To stop a jack's ram from turning, a straight rail is needed inside its guide tube, which has an 85 mm bore and a 7.5 mm wall that may be drilled. A greased bronze bush, 30 mm long, runs along the rail with a slot 12.1 mm wide whose floor lies 33.5 mm from the tube's axis, and air must pass between floor and rail. Measured from the tube's lower end, the bush covers 70 to 410 mm, plus 5 mm each way in a hard overrun, and the fixed parts below and above it end at 45 mm and begin at 470 mm; the ram's torque is 44 N m, and 300 rails are needed a year.

The bush must never leave the rail, even in an overrun, when it covers 65 to 415 mm. I make the strip 360 mm long and set it from 60 to 420 mm. Its corners are cut back by 3 mm to lead the slot on, which leaves full width from 63 to 417 mm.

Bright C45 key steel is already straight and 12 mm wide, so it only needs sawing to length, milling on the back and corners, and tapping. In the 12.1 mm slot it has 0.1 mm play. It is 8 mm high and leaves 1 mm over the slot's floor for air.

The back is milled to the tube's 42.5 mm radius. Left flat, it would stand on its two edges with a 0.4 mm gap in the middle.

Six M6 threads, 66 mm apart, take screws through the tube's wall. The bush pushes sideways with 44 / 0.0385 = 1.14 kN. Even one screw alone would see only 1,140 / 20 mm² = 57 MPa in shear.

The model, in FreeCAD:

```python
"""Key strip. The z axis is the guide tube's; z = 0 is the strip's lower end, 60 mm above the tube's."""

import FreeCAD as App
import Part
from FreeCAD import Vector

TUBE_BORE = 85
STRIP_W = 12
STRIP_H = 8
STRIP_L = 360
STRIP_LEAD = 3
STRIP_SCREWS = 6
STRIP_PITCH = 66

STRIP_HOLES = [STRIP_L / 2 + STRIP_PITCH * (k - (STRIP_SCREWS - 1) / 2) for k in range(STRIP_SCREWS)]

x = TUBE_BORE / 2 - STRIP_H
y = STRIP_W / 2
outline = [
    Vector(x, -y + STRIP_LEAD, 0),
    Vector(x, y - STRIP_LEAD, 0),
    Vector(x, y, STRIP_LEAD),
    Vector(x, y, STRIP_L - STRIP_LEAD),
    Vector(x, y - STRIP_LEAD, STRIP_L),
    Vector(x, -y + STRIP_LEAD, STRIP_L),
    Vector(x, -y, STRIP_L - STRIP_LEAD),
    Vector(x, -y, STRIP_LEAD),
]
strip = Part.Face(Part.makePolygon(outline + outline[:1])).extrude(Vector(2 * STRIP_H, 0, 0))

# The barrel's seam is turned to -x, clear of the strip
barrel = Part.makeCylinder(TUBE_BORE / 2, STRIP_L)
barrel.rotate(Vector(0, 0, 0), Vector(0, 0, 1), 180)
strip = strip.common(barrel)

bores = [Part.makeCylinder(6 / 2, TUBE_BORE, Vector(0, 0, z), Vector(1, 0, 0)) for z in STRIP_HOLES]
strip = strip.cut(bores)

result = strip.removeSplitter()
Part.show(result)
```
